Twelve of these teeth, joined in a ring, make the stator's magnetic core in a 750 W servo motor; each spans 30 degrees and is wound before the ring closes. From the motor's axis, a ten-pole magnet rotor of 47 mm diameter and 35 length turns inside, and an aluminium housing with a 75 mm bore grips the ring by 0.07 on diameter. Each tooth carries 88 turns of 0.56 mm wire (0.63 over its enamel) over a 0.25 mm liner. Plastic insulators cover the end faces out to a radius of 35.3. The field alternates at 250 Hz at 3,000 rpm, and the peak torque is 0.6 N m a tooth. Yearly need: 240,000.

At 250 Hz solid iron would heat up, so the tooth is a pack of 70 sheets of 0.5 mm M400-50A, stamped and interlocked in the die. That gives the rotor's 35 mm. Plain sheets would fall apart before the winding binds them, and on a single round peg they could turn. So each sheet has two round pegs of 2 mm, half-sheared 0.25 mm deep into the next, on the tooth's middle line at radii of 28 and 32.2 mm. The end sheet toward which the pegs point is pierced through there instead, so that nothing stands up under the insulator. The program draws the pack as one block, in which the pegs fill the pits of the next sheet; what shows of them is two pits, 0.25 mm deep, in each end face.

The tooth is 5.8 mm wide. Its flux parts into two halves in the yoke, which needs at least 2.9 mm there and has about 3.2. The bore of 48 mm leaves an air gap of 0.5 mm. The tips spread until 2.8 mm of slot mouth remains, and their backs lean by 20 degrees, so they taper and leave room for wire.

Neighbours must line up without a jig for each joint. One side of the yoke has a half-round tongue of 1.18 mm and the other a groove of 1.2 mm, so all twelve pieces are alike. The tongue lies at a radius of 36 mm and begins at 35.4, just outside the insulators. The outside is cut to 75.07 mm for the housing's grip.

CAD program (CadQuery, mm):

```python
"""Stator lamination 80."""

import math
import cadquery as cq

TEETH = 12
HALF_SLOT = 180 / TEETH
SHEET = 0.5  # lamination
INTERLOCK_D, INTERLOCK_HIGH, INTERLOCK_R = 2, 0.25, (28, 32.2)  # half-sheared pegs clinch each sheet to the next in the die; the last sheet is pierced through
SLOT_CORNER = 0.5
TONGUE_D, TONGUE_R, TONGUE_PLAY = 1.2, 36, 0.02  # half-round, in the yoke between the teeth of a divided core; it passes outside the insulators


class F80:
    """The 80 frame: 2.4 N m at 3,000 rpm, 220 V, 4.5 A; 12 slots, 10 poles."""

    stator_d, bore_d, sheets = 75, 48, 70
    shrink_fit = 0.07
    tooth_w, slot_root, slot_floor, slot_mouth = 5.8, 25.3, 34.2, 2.8
    tip_lean, floor_lean = 20, 10  # degrees toward the bore, from the tooth's flank on: the tips taper, and the yoke is even


def slope(degrees):
    return math.tan(math.radians(degrees))


def polar(radius, degrees):
    return radius * math.cos(math.radians(degrees)), radius * math.sin(math.radians(degrees))


def slot_point(along, across):
    """A point given along and across the tooth beside a slot that lies on the x axis."""
    c, s = polar(1, HALF_SLOT)
    return along * c + across * s, along * s - across * c


def slot_walls(f, start):
    """Once round a slot, from x = start in its mouth: mouth, tooth's tip, flank and floor, and back."""
    mouth, flank = f.slot_mouth / 2, f.tooth_w / 2
    root = slot_point(f.slot_root, flank)
    floor = slot_point(f.slot_floor, flank)
    half = [(start, mouth), (root[0] + (root[1] - mouth) * slope(HALF_SLOT - f.tip_lean), mouth), root, floor]
    return [*half, (floor[0] + floor[1] * slope(HALF_SLOT - f.floor_lean), 0), *[(x, -y) for x, y in half[::-1]]]


f = F80
height = f.sheets * SHEET


def in_mouth(edge):
    """Whether an upright edge of the slot lies on a wall of its mouth."""
    return abs(abs(edge.Center().y) - f.slot_mouth / 2) < 0.01


# a slot with its mouth, on the x axis
slot = (
    cq.Workplane("XY")
    .polyline(slot_walls(f, f.bore_d / 2 - 1))
    .close()
    .extrude(height)
    .edges("|Z")
    .filter(lambda e: not in_mouth(e))
    .fillet(SLOT_CORNER)
    .edges("|Z")
    .filter(in_mouth)
    .fillet(0.3)
)

# from the middle of one slot to the next, round the tooth on the x axis
tooth_sector = (
    cq.Workplane("XY")
    .polyline([(0, 0), polar(f.stator_d, -HALF_SLOT), polar(f.stator_d, HALF_SLOT)])
    .close()
    .extrude(height)
)

tongue = cq.Workplane("XY").moveTo(*polar(TONGUE_R, HALF_SLOT)).circle((TONGUE_D - TONGUE_PLAY) / 2).extrude(height)
groove = cq.Workplane("XY").moveTo(*polar(TONGUE_R, -HALF_SLOT)).circle(TONGUE_D / 2).extrude(height)

# within the pack the pegs fill the pits; the first sheet's pits stay open, and the outer half of the last one's holes
pits = cq.Workplane("XY").pushPoints([(r, 0) for r in INTERLOCK_R]).circle(INTERLOCK_D / 2).extrude(INTERLOCK_HIGH)

tooth = (
    cq.Workplane("XY")
    .circle((f.stator_d + f.shrink_fit) / 2)
    .circle(f.bore_d / 2)
    .extrude(height)
    .intersect(tooth_sector)
    .cut(slot.rotate((0, 0, 0), (0, 0, 1), HALF_SLOT))
    .cut(slot.rotate((0, 0, 0), (0, 0, 1), -HALF_SLOT))
    .union(tongue)
    .cut(groove)
    .cut(pits)
    .cut(pits.translate((0, 0, height - INTERLOCK_HIGH)))
)

result = tooth
```
